Each arm of a tray-carrying robot is fixed at one angle to a stub on the mast, and this part joins the two. Take the arm's pivot axis, which runs sideways, as datum. The stub is a 31.75 mm square steel tube centred on it, its sides upright. The arm's 25.4 mm square spar lies flat against the outer face and leans 40 degrees forward. Along the spar are an M8 bolt at the pivot, an M6 bolt 38 mm below, and 4 mm locating pins 11 mm above and 50 mm below; the pins reach 6.6 mm in. Someone leaning on the tray can put 198 N m on one shoulder, and both arms must hold the tray level. The arm's cover leaves 31 mm in front of the pivot and behind it, and 17 mm inboard of the spar. The yearly need is 40.

Nobody can reach a nut inside the closed stub, so the plate itself has to hold the threads. I cut it from 7.94 mm S235, which gives the M8 a thread about as long as its diameter, welds to the stub and leaves half of the 17 mm free.

The outline is a disc with a tongue. The disc's 27 mm radius leaves about 6 mm for a weld round the tube's corners and stays inside the cover. The tongue runs down behind the spar at the spar's own width and ends 8.7 mm past the lower pin's centre; 8 mm radii blend it into the disc.

The pins are 61 mm apart, so 198 N m puts 3.2 kN on each, or 123 MPa over 4 by 6.6 mm of plate. The bolts need only clamp. Welding would pull the holes out of place, so they are drilled and tapped afterwards, both shoulders in one jig, which keeps the tray level.

The part in FreeCAD (millimetres):

```python
"""Shoulder plate."""

import math

import FreeCAD as App
import Part
from FreeCAD import Vector

SPAR = 25.4
SHOULDER_PLATE_T, SHOULDER_PLATE_R, LOCK_BOLT = 7.94, 27, 38
ARM_PIN_D = 4
ARM_PINS = (-11, 50)


def pierce(shape, d, points):
    """Round holes through the plate at hand."""
    holes = [Part.makeCylinder(d / 2, SHOULDER_PLATE_T + 2, Vector(x, y, -1)) for x, y in points]
    return shape.cut(holes)


SHOULDER_PINS = [(0, -r) for r in ARM_PINS]

tongue = ARM_PINS[1] - 4
half = SPAR / 2
neck_r = 8

# Neck fillet, tangent to the round head and to the side of the tongue
cx = half + neck_r
cy = -math.sqrt((SHOULDER_PLATE_R + neck_r) ** 2 - cx ** 2)
centre = Vector(cx, cy, 0)
to_head = Vector(-cx, -cy, 0).normalize()
to_side = Vector(-1, 0, 0)
head = centre + to_head * neck_r
middle = centre + (to_head + to_side).normalize() * neck_r
side = centre + to_side * neck_r
end = Vector(half, -tongue, 0)


def flip(p):
    """The same point on the other side of the Y axis."""
    return Vector(-p.x, p.y, p.z)


outline = Part.Wire([
    Part.Arc(head, Vector(0, SHOULDER_PLATE_R, 0), flip(head)).toShape(),
    Part.Arc(flip(head), flip(middle), flip(side)).toShape(),
    Part.LineSegment(flip(side), flip(end)).toShape(),
    Part.Arc(flip(end), Vector(0, -tongue - half, 0), end).toShape(),
    Part.LineSegment(end, side).toShape(),
    Part.Arc(side, middle, head).toShape(),
])
part = Part.Face(outline).extrude(Vector(0, 0, SHOULDER_PLATE_T))
part = pierce(part, 8, [(0, 0)])
part = pierce(part, 6, [(0, -LOCK_BOLT)])
part = pierce(part, ARM_PIN_D, SHOULDER_PINS)

result = part
Part.show(result)
```
